A plastic rotor in a power switch carries a pack of contact knives pressed together by bow springs. The outermost spring at each end needs something to push against that won't creep as plastic does.

Take the pack's cross pin as datum:

- The pin is 6 mm in diameter and runs through the whole pack.
- The outer springs need their backing faces 55 mm apart. Each bears on a patch 14 mm long and 18 mm wide, centred on the pin, with 55 N.
- The pack reaches 13.6 mm to the rear of the pin axis.
- The rotor's pocket is 58.1 mm wide along the pin and reaches 15.3 mm to the rear. It is open in the direction of the knives, within a rotor of 64 mm diameter.
- The part goes into the pocket first, then the pack, and the pin last.
- Warm, with arcs nearby; never serviced. 4000 a year.

Both springs push outward with the same force, so one part that joins the two backing faces keeps that force within itself, and the rotor doesn't have to hold it for good. I fold a U from 1.5 mm stainless sheet, 55 mm wide inside and 58 mm outside, which just enters the pocket.

The legs run from the back to 9 mm beyond the pin axis, so they cover the full 18 mm of the springs. A 6.2 mm hole in each takes the pin. The back stands 0.15 mm clear of the pack.

In the direction of the knives the clasp is 44 mm wide. Each leg then bends under 55 N × 13.8 mm on 16.5 mm³, only 46 MPa.

The U does spring open a little. Its back bows under 55 N × 14.5 mm, measured to the middle of its sheet: 800 N mm × 56.5 mm / (2 × 200 000 MPa × 12.4 mm⁴) is 0.009 rad, which moves each leg out 0.13 mm at the pin, and the leg's own bending adds 0.02 mm. The pocket leaves only 0.05 mm a side, so the legs lean on its walls, with up to about 25 N each. That is little for the plastic, and it may never creep far. If it does, the steel takes over, and after some 0.2 mm at the legs' front edges it bears the whole force. The springs, at about 13 N/mm, lose 2 N at most by it.

Stainless steel needs no plating that heat could spoil. Tumbling takes the burr off the edges that slide into the plastic.

The model, in build123d:

```python
"""Spring guide. Clasps the knife pack and bears its springs, so that the rotor's plastic needn't."""

from build123d import *

FIT = 0.2
FINGER_X = 13
FINGER_W = 10
KNIFE_W = 22
KNIFE_T = 4
PACK_PIN = 6
IRON_T = 2.5
BOW_W = 18
CLASP_T = 1.5
CLASP_W = 44
BOW_ROOM = 2 * (FINGER_X - FINGER_W / 2 - KNIFE_T - IRON_T)
IRON_X = FINGER_X + FINGER_W / 2 + KNIFE_T
PACK_X, PACK_W = IRON_X + IRON_T + BOW_ROOM, KNIFE_W + FIT + 2 * IRON_T
CUT = Mode.SUBTRACT
PLANES = {"x": Plane.YZ, "y": Plane.XZ, "z": Plane.XY}  # sketch axes: (y, z), (x, z), (x, y)
CENTRE = [(0, 0)]


def both(size):
    return (-size, size)


def discs(d, at=CENTRE, bore=0):
    with BuildSketch() as sketch:
        with Locations(*at):
            Circle(d / 2)
            if bore:
                Circle(bore / 2, mode=CUT)
    return sketch.sketch


def outline(points):
    """A polygon; a third number rounds that corner."""
    if sum(a[0] * b[1] - a[1] * b[0] for a, b in zip(points, points[1:] + points[:1])) < 0:
        points = points[::-1]
    with BuildSketch() as sketch:
        with BuildLine():
            Polyline(*[p[:2] for p in points], close=True)
        make_face()
        for u, v, r in (p for p in points if len(p) == 3):
            fillet(sketch.vertices().sort_by_distance((u, v, 0))[0], r)
    return sketch.sketch


def folded(path, t, r=None):
    """The section of bent sheet: path is one face, the metal lies to its left, r is the inside radius."""
    points = [Vector(p) for p in path]
    ways = [(b - a).normalized() for a, b in zip(points, points[1:])]
    near, far, r = [], [], r or t
    for point, before, after in zip(points, ways[:1] + ways, ways + ways[-1:]):
        other = point + Vector(0, 0, 1).cross(before + after) * (t / (1 + before.dot(after)))
        turn = before.cross(after).Z
        radii = [(), ()] if abs(turn) < 1e-6 else [(r + t,), (r,)] if turn > 0 else [(r,), (r + t,)]
        near.append((point.X, point.Y, *radii[0]))
        far.append((other.X, other.Y, *radii[1]))
    return outline(near + far[::-1])


def pad(axis, span, sketch, draft=0, mode=Mode.ADD):
    """Extrudes a sketch along an axis over span into the open part; with draft it narrows toward the span's end (widens, if negative)."""
    plane = PLANES[axis]
    start, end = (-s if axis == "y" else s for s in span)
    if draft:
        prisms = [Solid.extrude(face, (0, 0, abs(end - start))) for face in sketch.faces()]
        solids = [prism.draft(prism.faces().sort_by(Axis.Z)[1:-1], Plane.XY, draft) for prism in prisms]
        add([plane.offset(start).location * (s if end > start else s.mirror(Plane.XY)) for s in solids], mode=mode)
    else:
        extrude(plane.offset(min(start, end)).location * sketch, abs(end - start), dir=plane.z_dir, clean=mode != CUT, mode=mode)


def cut(axis, span, sketch, draft=0):
    pad(axis, span, sketch, draft, CUT)


x, back = PACK_X + CLASP_T, PACK_W / 2 + CLASP_T + 0.15
with BuildPart() as part:
    pad("z", both(CLASP_W / 2), folded([(x, -BOW_W / 2), (x, back), (-x, back), (-x, -BOW_W / 2)], CLASP_T))
    cut("x", both(x), discs(PACK_PIN + FIT))

result = part.part
```
